We need the axle on which a prosthetic knee's two front links swing about its head, through 137° when the knee is fully bent and about half of that at every step.

Measured from the middle of the axle, the head carries two PTFE-lined bushes for a 10 mm shaft. They reach from 6 to 15 mm on each side, flange included. The links begin at 15.1 on each side. Each has an 8 mm hole, chamfered by 0.2 at its inner end, that ends at 18.6, where a cap 2.8 thick lies on the link. Past this hub each link runs on as a plate between 19.1 and 24.1. An M4 × 10 countersunk screw through the cap must pull the link tight against the axle, because the links may not work loose or turn on it.

The worst load is 4.4 kN, shared equally by the two links. Sweat and rain get in. 1,000 a year.

A lined bush wants a hard, smooth shaft that resists rust: stainless 420, turned, hardened and ground to 9.98 mm.

The shoulders stand at 15.1 from the middle. The link is then drawn against steel and keeps 0.1 mm clear of the bush's flange. Beyond them the ends are 8.02, a press of 0.02 in the links' holes, so links and axle turn as one. Each end is 3.3 long and stops 0.2 short of the cap, which makes the screw clamp the link and not the axle's end.

The two edges of the 9.98 journal are rounded by 0.1 mm. Sharp ones would pass through the bushes with only 0.02 mm of clearance all round, and could shave their lining as the axle is pushed in. The full 9.98 still reaches 15 mm from the middle, where the bushes end.

The M4 threads are 9 deep, and the screw uses 7 of them. The two holes do not meet, so the middle stays solid.

Each link is clamped to the axle and pulls with 2.2 kN along the middle of its plate, 11.1 mm outside the bush's centre. That is 24.4 N m on 95 mm³, or 257 MPa. At the shoulder, 6.5 mm from the pull, the drilled 8.02 end bears up to 14.3 N m on 47.5 mm³, or 301 MPa. Hardened steel yields beyond 1,000 MPa, so neither bends it for good.

But if the inner corner where each 8.02 end meets its shoulder were sharp, a crack could start there, step after step. So it has a radius of 0.15 mm, which the chamfer of the link's hole clears. That corner then sees about 2.4 times 301, or 720 MPa, under the worst load.

CAD program (CadQuery, mm):

```python
"""Knee axle."""

import cadquery as cq

AXLE_D = 9.98
FLANGE_T = 1
SIDE_PLAY = 0.1
AXLE_PRESS = 0.02
HEAD_HALF = 14
HUB_IN = HEAD_HALF + FLANGE_T + SIDE_PLAY
AXLE_STEP_D = 8
AXLE_STEP = 3.3
AXLE_THREAD = (9, 11.5)
AXLE_CHAMFER = 0.3
AXLE_ROOT_R, AXLE_EDGE_R = 0.15, 0.1  # of the inner corner at each shoulder, and of the journal's edge, which must not shave the bushes


def tapped(d, pitch, depth, drilled):
    """The room of a tapped hole along -z, from the face down; it ends in a drill's point."""
    drill_d = d - pitch
    return (
        cq.Workplane("XZ")
        .polyline([(0, 0), (d / 2, 0), (d / 2, -depth), (drill_d / 2, -depth), (drill_d / 2, -drilled), (0, -drilled - 0.3 * drill_d)])
        .close()
        .revolve(360, (0, 0, 0), (0, 1, 0))
    )


def axle_end(shoulder, length):
    """Half an axle, with a seat that is pressed into a link, up to the shoulder that the screw draws the link against."""
    r = (AXLE_STEP_D + AXLE_PRESS) / 2
    return (
        cq.Workplane("XZ")
        .moveTo(0, 0)
        .lineTo(0, shoulder + length)
        .lineTo(r - AXLE_CHAMFER, shoulder + length)
        .lineTo(r, shoulder + length - AXLE_CHAMFER)
        .lineTo(r, shoulder + AXLE_ROOT_R)
        .tangentArcPoint((r + AXLE_ROOT_R, shoulder), relative=False)
        .lineTo(AXLE_D / 2 - AXLE_EDGE_R, shoulder)
        .tangentArcPoint((AXLE_D / 2, shoulder - AXLE_EDGE_R), relative=False)
        .lineTo(AXLE_D / 2, 0)
        .close()
        .revolve(360, (0, 0, 0), (0, 1, 0))
    )


axle = (
    axle_end(HUB_IN, AXLE_STEP)
    .cut(tapped(4, 0.7, *AXLE_THREAD).translate((0, 0, HUB_IN + AXLE_STEP)))
    .mirror("XY", union=True)
)

result = axle
```
